A walking aid's thigh link is a rod that slides in a tube. This piece grips the rod when a collar is tightened by hand, and guides it when the collar is loose.

Sizes from the tube's end, Z up the rod:
- Tube: aluminium, bore 9 mm, outside 12 mm. The piece stays in it when the rod slides.
- Rod: 6 mm, anodised. It slides 80 mm and swivels.
- Collar: its inner cone narrows from 10.4 mm at Z 4.5 to 8.2 mm at Z 10, and comes down as it is screwed on.
- At full length, a guide on the rod's end comes up to Z -6 and must be stopped there.
- Grip: 50 N along the rod, without marking it.

Two per product, 40,000 a year.

Gripping without marks asks for a plastic softer than the anodised rod, yet springy enough to let go again: plain nylon, moulded.

Two crossed slits, 1.2 to 1.5 mm wide, make four fingers. They start at Z 1.5 and run out at the top, so blades in the mould can form them. Outside, the fingers follow the collar's cone, 11 degrees to the axis. With a friction of 0.2, holding 50 N takes 250 N of squeeze, and the cone needs 250 × tan 11.3° = 50 N of thrust for that, before its own friction. Fingers on a thread manage it easily; the grip is still to be tested.

The bore is 5.96 mm over the top 5 mm, where it grips, and opens to 6.2 to 6.3 mm lower down, where it only guides.

Below, a 9.08 mm sleeve is pressed 6 mm into the tube. Its end stops the rod's guide, and a 10.5 mm shoulder rests on the tube's end.

The part in build123d (millimetres):

```python
"""Collet. Four fingers that the collar's cone closes on the rod. Origin on the tube's end"""

from build123d import *

ROD_D = 6
TUBE_BORE = 9
COLLET_D, COLLET_SLEEVE, COLLET_FLANGE, COLLET_CONE, COLLET_TIP_D = 10.4, 6, 4.5, 5.5, 8.2


def turned(*profile):
    """A solid of revolution about Z from (r, z) corners."""
    with BuildPart() as part:
        with BuildSketch(Plane.XZ):
            Polygon(*profile, align=None)
        revolve(axis=Axis.Z)
    return part.part


def rib(x0, x1, y0, y1, z0, z1, draft=0.5):
    """A drafted block from z0 to z1, with the given sizes at z1."""
    with BuildPart() as part:
        with BuildSketch(Plane.XY.offset(z1)):
            with Locations(((x0 + x1) / 2, (y0 + y1) / 2)):
                Rectangle(abs(x1 - x0), abs(y1 - y0))
        extrude(amount=z0 - z1, taper=-draft)
    return part.part


def collet_bore():
    bore, top = ROD_D / 2, COLLET_FLANGE + COLLET_CONE
    return turned((0, -COLLET_SLEEVE), (bore + 0.4, -COLLET_SLEEVE), (bore + 0.17, 0.5 - COLLET_SLEEVE), (bore + 0.1, 1.5),
                  (bore - 0.02, top - 5), (bore - 0.02, top), (0, top))


sleeve, top = TUBE_BORE / 2 + 0.04, COLLET_FLANGE + COLLET_CONE
blank = turned((0, -COLLET_SLEEVE), (sleeve - 0.3, -COLLET_SLEEVE), (sleeve, 0.5 - COLLET_SLEEVE), (sleeve, 0), (COLLET_D / 2 + 0.05, 0),
               (COLLET_D / 2, COLLET_FLANGE), (COLLET_TIP_D / 2, top), (0, top))
bore, slit = collet_bore(), rib(-COLLET_D, COLLET_D, -0.75, 0.75, 1.5, top + 1, -1)
with BuildPart() as part:
    add(blank)
    add(bore, mode=Mode.SUBTRACT)
    with PolarLocations(0, 2, angular_range=180):
        add(slit, mode=Mode.SUBTRACT)

result = part.part
```
